This is the upper ring of a robotic mower's shell, and everything else on the shell hangs from it. The styling surface is given. Datum: ground under the rear axle, mm.

- Lower seam: about (473,0,138) at the nose, (−14,±141,263), (−184,0,205) at the tail. Side shells and tail screw on from below, nine 4.2 screws a side, 9 to 12 inside the wall's inner edge at the seam.
- Top opening: x 363 to −147, up to y ±95; a panel takes four screws a side.
- Rubber post sockets, 14.7 in diameter and 15.3 over their barbs, squeezed into 14 bores: (220,±105), (−85,±112), mouths z 214; 31 N pull each.
- Hatch frame screws (8,±108), (−52,±108), z 233; contact carrier (392,±68), (422,±68), z 150.
- Sensor magnets 10×3: (268,±100), lower face z 176.
- Nose module: passes from x 378 forward, 116 wide.
- Two red lenses lie in the seam at the front corners.

High gloss, full sun; 20,000 a year.

Gloss in full sun without paint points to ASA from a polished cavity. The ring is long and the melt has to run right round it, so the wall is 3.4.

To keep screws off the gloss face, every boss hangs from the underside and is screwed from below: 13 a side, counting shells, hatch frame and carrier. All stand upright, so a two-plate mould releases them. On a plain wall they would sink the gloss face: with draft, a screw boss's own wall grows from 2.6 at the tip to between 2.8 and 3.2 at the root, where 60% of 3.4, about 2, is the limit. So the wall's underside is relieved by 1.2, to 2.2, over every boss and tube and for about 2 mm round its root. The relief runs across the holes too, since an island of full thickness inside a tube would freeze last and sink by itself. Sharp roots would start cracks in loaded ASA, so each has a 0.5 fillet, and the relief's corner is rounded alike. The plastic where a screw boss meets the wall is then 3.3 to 3.6 thick, against 4.0 to 4.2 on a plain wall. The bosses' own walls stay over the limit, so some sink may remain: the gloss over them must be judged in raking light on the first mouldings.

The post sockets sit in plain 14 mm tubes, whose walls grow from 2 at the tip to about 2.3 at the root of the front pair and 2.8 at the rear. The magnets have tubes of their own that end at z 176, where the sensors need them.

Along the opening, four lugs a side reach inward under the top panel. The inside corner between a lug's pad and its upright web would start cracks too if it were sharp, and has a fillet of 1. From the nose to beyond the front corners the seam stands open by 2.5 as a visible line; further back it closes to 0.3.

The part in build123d (millimetres):

```python
"""Bonnet."""

import functools
import math
from build123d import *

WALL = 3  # the large mouldings
BONNET_WALL = 3.4  # the melt has to run round the whole ring
RELIEF, RELIEF_W = 1.2, 2.6  # against sink marks the wall is thinner by the first over each boss; the second is the relief's width round the boss's tip
CORNER_R, ROOT_R = 1, 0.5  # inside corners of the lugs, and roots of the bosses
DRAFT, SHUT_OFF = 1, 3  # the second where the halves of a mould meet along an upright edge
SCREW_HOLE, SCREW_PILOT, SCREW_BOSS = 4.6, 3.3, 8.5  # thread-forming screws 4.2
RIBS = [
    [(487, 0, 56), (474, 0, 137), (469, 0, 151), (420, 0, 181), (363, 0)],
    [(486, 56, 56), (471, 55, 137), (465, 54, 151), (418, 42, 181), (363, 25)],
    [(475, 118, 56), (454, 112, 137), (447, 109, 153), (404, 83, 182), (358, 48)],
    [(449, 169, 56), (429, 159, 139), (421, 153, 157), (384, 116, 185), (348, 63)],
    [(406, 205, 56), (393, 185, 146), (387, 178, 163), (354, 130, 190), (332, 73)],
    [(361, 224, 56), (349, 195, 157), (345, 187, 172), (322, 137, 198), (308, 79)],
    [(315, 235, 56), (314, 230, 93), (314, 228, 99), (313, 223, 102), (311, 218, 107), (307, 207, 137), (304, 195, 166), (301, 187, 180), (289, 138, 207), (280, 82)],
    [(262, 239, 56), (262, 236, 96), (262, 229, 104), (260, 216, 105), (257, 202, 107), (258, 198, 143), (260, 191, 177), (258, 182, 190), (252, 137, 217), (246, 85)],
    [(210, 241, 56), (210, 238, 97), (210, 230, 106), (208, 209, 109), (205, 186, 115), (207, 186, 159), (212, 184, 194), (210, 176, 206), (206, 135, 229), (202, 87)],
    [(172, 242, 56), (166, 239, 98), (171, 231, 108), (171, 206, 115), (169, 177, 126), (174, 176, 177), (180, 177, 212), (178, 170, 221), (173, 132, 239), (169, 89)],
    [(142, 242, 56), (136, 240, 106), (146, 232, 114), (149, 206, 124), (149, 174, 142), (153, 172, 193), (158, 171, 226), (156, 164, 233), (152, 130, 244), (148, 90)],
    [(121, 242, 56), (132, 240, 144), (142, 232, 148), (146, 204, 154), (143, 173, 170), (142, 170, 208), (141, 166, 236), (139, 159, 242), (136, 127, 249), (132, 91)],
    [(99, 242, 56), (123, 239, 192), (132, 231, 196), (136, 202, 199), (130, 171, 207), (127, 167, 230), (122, 161, 245), (120, 154, 249), (118, 124, 253), (115, 91)],
    [(70, 242, 56), (89, 238, 238), (95, 229, 246), (96, 198, 247), (92, 167, 244), (91, 160, 249), (90, 153, 254), (89, 145, 256), (88, 120, 258), (87, 92)],
    [(34, 242, 56), (40, 237, 264), (42, 227, 272), (38, 194, 274), (42, 162, 261), (44, 153, 260), (44, 145, 260), (44, 137, 261), (44, 116, 262), (44, 94)],
    [(-14, 241, 56), (-14, 236, 268), (-16, 226, 275), (-22, 190, 279), (-16, 158, 265), (-14, 149, 263), (-14, 141, 263), (-14, 133, 263), (-14, 114, 264), (-14, 95)],
    [(-62, 239, 56), (-70, 234, 250), (-75, 224, 258), (-81, 190, 264), (-72, 158, 256), (-68, 149, 256), (-66, 141, 258), (-65, 133, 259), (-62, 114, 261), (-60, 95)],
    [(-116, 231, 56), (-122, 224, 211), (-129, 215, 219), (-133, 186, 227), (-120, 158, 233), (-114, 150, 239), (-109, 142, 244), (-106, 134, 247), (-101, 114, 253), (-96, 95)],
    [(-158, 220, 56), (-153, 214, 160), (-155, 206, 171), (-158, 182, 184), (-152, 157, 199), (-147, 147, 211), (-142, 138, 222), (-137, 131, 230), (-130, 111, 241), (-124, 92)],
    [(-182, 188, 56), (-177, 183, 135), (-176, 179, 150), (-175, 163, 166), (-173, 142, 182), (-169, 131, 196), (-164, 122, 209), (-159, 115, 220), (-149, 98, 233), (-140, 80)],
    [(-198, 126, 56), (-194, 123, 130), (-193, 121, 146), (-191, 112, 161), (-188, 101, 176), (-184, 94, 191), (-179, 88, 205), (-173, 83, 217), (-159, 68, 233), (-146, 56)],
    [(-202, 60, 56), (-199, 59, 130), (-198, 58, 146), (-196, 54, 161), (-193, 49, 176), (-189, 46, 191), (-184, 44, 205), (-178, 42, 217), (-162, 34, 233), (-147, 28)],
    [(-202, 0, 56), (-199, 0, 130), (-198, 0, 146), (-196, 0, 161), (-193, 0, 176), (-189, 0, 191), (-184, 0, 205), (-178, 0, 217), (-162, 0, 233), (-147, 0)],
]
STRAIGHT = (0.44, 0.52, 0.6, 0.68, 0.84)  # where the lines between hem and seam cross a straight rib
BLENDS = (0, 5, 7, 0, 16, 0, 0, 5, 0, 0)  # how far each line's rounding reaches
TAIL, SEAM, RIM = len(RIBS) - 1, 12.1, 17  # places on the skin: u counts ribs, v runs from the hem (0) to the rim
CROWN_X, CROWN_STEP = -150, 60
CROWN_Z = (195, 247, 267, 272, 271, 266, 257, 245, 231, 213, 191)  # centre line of the top panels
CROWN_R = 900  # their camber
PANEL_RISE = 3
SEAM_GAP, SEAM_TIGHT, SEAM_OPEN_TO = 2.5, 0.3, 9  # the seam stands open from the nose to rib 9
SLIT = [(1.86, 2), (2.02, 8.5), (3.2, 8), (4.85, 5.5), (4.95, 2)]  # u, height over the seam
TRIM_LAP = 4
NOSE_REAR = 378
NOSE_HALF = 58
SHELL_LUGS = [(1.28, 11, 8), (3.2, 12, 3), (4.5, 12, 3.5), (7.6, 11, 5), (10.5, 11, 6), (14.5, 9, 11), (18.2, 11, 6), (19.8, 11, 4), (21.4, 11, 3)]  # u, reach, drop
PANEL_LUGS = [(5.2, 24, 9), (8.3, 21, 9), (12.2, 19, 9), (14.25, 19, 9)]
LUG_WIDTH = 12
POSTS = [(220, 105), (-85, 112)]  # each side
SOCKET_D = 14
SOCKET_Z = 214
FRAME_SCREWS, FRAME_Z = [(8, 108), (-52, 108)], 233
CARRIER_SCREWS, CARRIER_Z = [(392, 68), (422, 68)], 150
BUMP_AT = (268, 0, 165)
BUMP_SENSOR_Y, BUMP_MAGNET, BUMP_MAGNET_Z = 100, (10, 3), 176


def paired(shapes):
    return [*shapes, *(s.mirror(Plane.XZ) for s in shapes)]


def lerp(table, at):
    """The rest of a table's row, read between the rows at its first value."""
    a, b = next(((a, b) for a, b in zip(table, table[1:]) if at <= b[0]), table[-2:])
    return [p + (q - p) * (at - a[0]) / (b[0] - a[0]) for p, q in zip(a[1:], b[1:])]


def steps(start, end, count):
    return [start + (end - start) * k / count for k in range(count + 1)]


def lean(height, draft=DRAFT):
    return abs(height) * math.tan(math.radians(draft))


def post(d, tip, root, at=(0, 0), draft=0.6):
    """A drafted boss or core pin along z, d across at its tip."""
    place = Plane((at[0], at[1], tip), z_dir=(0, 0, root - tip))
    return Solid.make_cone(d / 2, d / 2 + lean(root - tip, draft), abs(root - tip), place)


def pin(d, mouth, end, at=(0, 0)):
    """A core pin along z, d across at the mouth of its hole."""
    return post(d - 2 * lean(end - mouth, 0.55), end, mouth, at, 0.55)


def rod(d, z0, z1, at=(0, 0)):
    return Solid.make_cylinder(d / 2, abs(z1 - z0), Plane((at[0], at[1], min(z0, z1))))


def outline(points, r=0, grow=0, z=0):
    """A level outline through corner points (counter-clockwise), moved outward by grow and rounded by r + grow."""
    corners = [Vector(*p[:2], z) for p in points]
    ways = [(b - a).normalized() for a, b in zip(corners, corners[1:] + corners[:1])]
    edges, ends = [], []
    for p, a, b in zip(corners, ways[-1:] + ways[:-1], ways):
        out = Vector(a.Y + b.Y, -a.X - b.X) / (1 + a.dot(b))
        turn = a.cross(b).Z / (1 + a.dot(b))
        back = (r + math.copysign(1, turn) * grow) * abs(turn) if r else 0
        ends.append((p + out * grow - a * back, a, p + out * grow + b * back))
    for (start, way, end), following in zip(ends, ends[1:] + ends[:1]):
        edges += [Edge.make_tangent_arc(start, way, end)] if r else []
        edges.append(Edge.make_line(end, following[0]))
    return Wire(edges)


def block(points, tip, root, r=0, grow=0, draft=DRAFT):
    """A drafted prism along z that has the outline at its tip and widens toward its root."""
    return Solid.make_loft([outline(points, r, grow, tip), outline(points, r, grow + lean(root - tip, draft), root)], ruled=True)


def box(x0, x1, y0, y1):
    return [(x0, y0), (x1, y0), (x1, y1), (x0, y1)]


def closed(faces):
    solid = Solid(Shell(faces))
    return solid.fix() if solid.volume > 0 else Solid(Shell([-f for f in solid.faces()])).fix()


def rails(sections):
    """A solid through like polygons: each corner runs along a smooth rail."""
    knots = [0, 0, 0, *range(len(sections) - 2), *[len(sections) - 3] * 3]
    lines = [Edge.make_bspline(points, knots, 3) for points in zip(*sections)]
    sides = [Face.make_surface_from_curves(a, b) for a, b in zip(lines, lines[1:] + lines[:1])]
    return closed(sides + [Face(Wire.make_polygon(sections[k])) for k in (0, -1)])


def flipped(points):
    return [Vector(p.X, -p.Y, p.Z) for p in points]


def spline_weights(t, spans):
    k = min(max(int(t), 0), spans - 1)
    t -= k
    return k, ((1 - t) ** 3 / 6, (3 * t**3 - 6 * t**2 + 4) / 6, (1 + 3 * t + 3 * t**2 - 3 * t**3) / 6, t**3 / 6)


def crown(x, y):
    """Height of the top panels' outer face."""
    k, weights = spline_weights((x - CROWN_X) / CROWN_STEP, len(CROWN_Z) - 3)
    return sum(w * z for w, z in zip(weights, CROWN_Z[k:])) - y**2 / (2 * CROWN_R)


@functools.cache
def cage():
    """The skin's control net: the ribs, with a pair of points beside each rounded line."""
    net = []
    for *lines, rim in RIBS:
        hem, *lines = [Vector(p) for p in (*lines, (*rim, crown(*rim) - PANEL_RISE))]
        lines = [hem, *(hem + (lines[0] - hem) * f for f in STRAIGHT if len(lines) == 4), *lines]
        row = []
        for k, (p, reach) in enumerate(zip(lines, BLENDS)):
            beside = [p + (q - p) * min(reach / (q - p).length, 1 / 3) for q in lines[k - 1 : k + 2 : 2] if reach]
            row += [*beside[:1], p, *beside[1:]]
        net.append([row[0] * 2 - row[1], *row, row[-1] * 2 - row[-2]])
    return [[tuple(p) for p in row] for row in (flipped(net[1]), *net, flipped(net[-2]))]


@functools.cache
def skin(u, v, depth=0):
    """A point of the skin, or that deep under it."""
    if not 0 <= u <= TAIL:
        return flipped([skin(-u if u < 0 else 2 * TAIL - u, v, depth)])[0]
    if depth:
        outward = (skin(u + 0.3, v) - skin(u - 0.3, v)).cross(skin(u, v + 0.5) - skin(u, v - 0.5))
        return skin(u, v) - outward.normalized() * depth
    (i, a), (j, b) = spline_weights(u, TAIL), spline_weights(v, RIM)
    near = [(m * n, p) for m, row in zip(a, cage()[i:]) for n, p in zip(b, row[j : j + 4])]
    return Vector(*(sum(w * p[axis] for w, p in near) for axis in range(3)))


def uphill(u, v, mm):
    """The v that lies so many millimetres further up the rib."""
    return v + mm * 0.1 / (skin(u, v + 0.05) - skin(u, v - 0.05)).length


def inward(u, v):
    """The level direction square to a line of the skin."""
    along = skin(u + 0.05, v) - skin(u - 0.05, v)
    return Vector(-along.Y, along.X).normalized()


def sheet(low, high, depth, rows):
    """The left half of the skin between two lines, each a function of u and depth."""
    grid = [[skin(u, v, depth) for v in steps(low(u, depth), high(u, depth), rows)] for u in steps(0, TAIL, 6 * TAIL)]
    return Face.make_surface_from_array_of_points(grid, tol=0.08, min_deg=3, max_deg=3)


def band(low, high, rows, wall=WALL):
    """The wall of the skin all round between two lines."""
    sheets = [sheet(low, high, depth, rows) for depth in (0, wall)]
    edges = [s.edges().sort_by(SortBy.LENGTH)[2:] for s in sheets]
    return closed(paired(sheets + [Face.make_surface_from_curves(a, b) for a, b in zip(*edges)]))


def shell_edge(u, depth):
    return uphill(u, SEAM, depth / 6)


def bonnet_edge(u, depth):
    gap = lerp([(0, SEAM_GAP), (SEAM_OPEN_TO - 0.4, SEAM_GAP), (SEAM_OPEN_TO + 0.4, SEAM_TIGHT), (TAIL, SEAM_TIGHT)], u)[0]
    return uphill(u, SEAM, gap + depth / 6)


def opening_edge(u, depth):
    return uphill(u, RIM, TRIM_LAP + depth / 4)


def over_skin(low, high, rows, depth):
    """All that lies over a face so deep in the wall, left half: bosses, lugs and reliefs end against it."""
    return Solid.extrude(sheet(lambda u, d: low, lambda u, d: high, depth, rows), (0, 0, 200))


def lug_place(edge, u, reach, drop):
    """A lug's place: its origin on the pad under the wall's inner edge, x toward the screw."""
    v = edge(u, WALL)
    p = skin(u, v, WALL)
    return Plane((p.X, p.Y, round(p.Z - drop)), x_dir=inward(u, v), z_dir=(0, 0, 1)).location


def lug_screws(edge, lugs):
    return [tuple((lug_place(edge, *lug) * Pos(lug[1], 0)).position) for lug in lugs]


def lug_block(reach, back=4, top=20, draft=SHUT_OFF):
    return block(box(-back, reach + LUG_WIDTH / 2, -LUG_WIDTH / 2, LUG_WIDTH / 2), -WALL, top, draft=draft)


def lug_pocket(reach, back=0.7):
    """What the cavity takes away over a lug's pad; its rounded edge leaves a fillet at the foot of the web."""
    pocket = block(box(-back, reach + LUG_WIDTH, -LUG_WIDTH / 2 - 1, LUG_WIDTH / 2 + 1), 0, 24)
    return pocket.fillet(CORNER_R, pocket.edges().group_by(Axis.Z)[0].sort_by(Axis.X)[:1])


def slit_section(u, corners):
    """Corners given as (up the wall, out of it) from the seam."""
    p, out = skin(u, SEAM), (skin(u, SEAM) - skin(u, SEAM, 1))
    up = (skin(u, SEAM + 0.3) - skin(u, SEAM - 0.3)).normalized()
    return [p + up * a + out * b for a, b in corners]


def nose_plan():
    return [(NOSE_REAR, -NOSE_HALF), (500, -NOSE_HALF + 6), (500, NOSE_HALF - 6), (NOSE_REAR, NOSE_HALF)]


def magnet_tube(at):  # holds a sensor magnet at its lower end
    d, depth = BUMP_MAGNET
    return post(d + 3, BUMP_MAGNET_Z, 270, at) - [rod(d + 0.1, BUMP_MAGNET_Z, BUMP_MAGNET_Z + depth, at), pin(d - 1, BUMP_MAGNET_Z + 1, 271, at)]


def eased(core):
    """A mould core with its upper edges rounded: they leave the fillets at a boss's root and in its relief."""
    rims = [e for f in core.faces().filter_by(GeomType.BSPLINE) for e in f.edges()]
    for r in (ROOT_R, 0.97 * ROOT_R, 0.9 * ROOT_R, 0.8 * ROOT_R):  # where the kernel misses a radius, it takes the next
        try:
            return core.fillet(r, rims)
        except ValueError:
            continue
    return core


lugs = [(lug_place(opening_edge, *lug), lug[1]) for lug in PANEL_LUGS]
bosses = [*lug_screws(shell_edge, SHELL_LUGS), *((*p, FRAME_Z) for p in FRAME_SCREWS), *((*p, CARRIER_Z) for p in CARRIER_SCREWS)]
slit = rails([slit_section(u, [(-3, -6), (-3, 3), (h - 0.5, 3), (h + 1, -6)]) for u in steps(SLIT[0][0], SLIT[-1][0], 60) for h in lerp(SLIT, u)])
tubes = [post(SCREW_BOSS, p[2], p[2] + 45, p) - pin(SCREW_PILOT, p[2] - 1, p[2] + 46, p) for p in bosses]
tubes += [post(SOCKET_D + 4, SOCKET_Z, 270, p) - pin(SOCKET_D, SOCKET_Z - 1, 271, p) for p in POSTS]
tubes += [magnet_tube((BUMP_AT[0], BUMP_SENSOR_Y))]
roots = [(SCREW_BOSS, p) for p in bosses] + [(SOCKET_D + 4, (*p, SOCKET_Z)) for p in POSTS] + [(BUMP_MAGNET[0] + 3, (BUMP_AT[0], BUMP_SENSOR_Y, BUMP_MAGNET_Z))]
blanks = [post(d + 2.4, p[2] - 0.5, 270, p) for d, p in roots]  # the cores shape the tubes out of these
columns = Compound([pin(d + 2 * RELIEF_W, p[2] - 1, 270, p) for d, p in roots])
cores = [eased(c) for c in columns.cut(*tubes, over_skin(SEAM - 0.5, RIM + 0.3, 30, BONNET_WALL - RELIEF)).solids()]
with BuildPart() as bonnet:
    add(band(bonnet_edge, opening_edge, 30, BONNET_WALL))
    add([*paired([slit]), block(nose_plan(), 200, 130, 8, draft=0.5)], mode=Mode.SUBTRACT)
    add(paired(Compound(blanks + [place * lug_block(reach, 3.2) for place, reach in lugs]).cut(over_skin(SEAM - 0.5, RIM + 0.3, 30, WALL / 2)).solids()))
    add(paired(cores), mode=Mode.SUBTRACT)  # leaves the tubes, their fillets and the relief round them
    add(paired([place * lug_pocket(reach, 1.2) for place, reach in lugs]), mode=Mode.SUBTRACT)
    add(paired([post(SCREW_HOLE, p[2] - WALL - 1, p[2] + 1, p) for p in lug_screws(opening_edge, PANEL_LUGS)]), mode=Mode.SUBTRACT)

result = bonnet.part
```
